Inside a conveyor roller, this stationary core carries the three-phase coils of a motor rated 5 N·m, 11 N·m at peak, up to 1,050 rpm. It sits on a 20.97 mm shaft seat 181.5 mm long, against a collar at zero, with a 4 mm wide key standing 1.5 mm proud from 155 to 175 mm; three rows of sixteen magnets with faces 7.9 mm wide turn round it on a 53 mm circle with about 1 T in the gap, and a plastic sensor holder locates in it at the collar end by two pegs 2.3 mm wide, 30° apart. The coils are laid by a winding needle, their heads may reach 6 mm beyond the core at each end, and we need 10,000 a year.

At 1,050 rpm eight pole pairs reverse the flux at 140 Hz, so solid iron would heat. I stamp 0.35 mm electrical steel, interlock the sheets to 180 mm, hone the bore to 21 mm, and powder coat the slots with epoxy, masking bore, rim and slot mouths.

Twelve teeth suit sixteen poles: neighbours are 240 electrical degrees apart, so the phases simply take turns. The 52 mm rim leaves a 0.5 mm air gap. A magnet's 7.9 mm at 1 T through a 4.8 mm tooth makes 1.6 T, about as much as this steel carries well. The yoke is 3.5 mm thick and takes half of that flux.

Slot mouths of 2.4 mm admit the needle and fit the sensor holder's pegs. They stay bare, because 0.2 mm of epoxy on each side would leave only 2 mm for the 2.3 mm pegs. The keyway lies under a tooth, where the yoke has iron to spare. Glue does the main work: 11 N·m over the bore is only 0.09 MPa.

The part in CadQuery (millimetres):

```python
"""Stator core."""

import cadquery as cq

SLOTS = 12
CORE_D = 52
CORE_BORE = 21
CORE_L = 180
TOOTH_W, ROOT_R, TIP_R, SLOT_MOUTH, SLOT_FILLET = 4.8, 14, 24.4, 2.4, 0.6
KEY_W = 4
KEY_RISE = 1.8


def slot_outlines(lining=0):
    slots = (
        cq.Sketch()
        .circle(TIP_R - lining)
        .circle(ROOT_R + lining, mode="s")
        .parray(CORE_D / 2, 0, 360, SLOTS)
        .rect(CORE_D, TOOTH_W + 2 * lining, mode="s")
        .reset()
    )
    return (
        cq.Workplane("XY")
        .placeSketch(slots)
        .extrude(CORE_L)
        .edges("|Z")
        .fillet(SLOT_FILLET - lining)
    )


stock = 0

core = (
    cq.Workplane("XY")
    .circle(CORE_D / 2)
    .circle(CORE_BORE / 2 - stock)
    .extrude(CORE_L)
    .moveTo(0, 0)
    .rect(CORE_BORE / 2 + KEY_RISE, KEY_W, centered=(False, True))  # keyway, under a tooth
    .cutBlind(CORE_L)
    .cut(slot_outlines())
    .polarArray(TIP_R, 180 / SLOTS, 360, SLOTS)
    .rect(TOOTH_W, SLOT_MOUTH)
    .cutBlind(CORE_L)
)

result = core
```
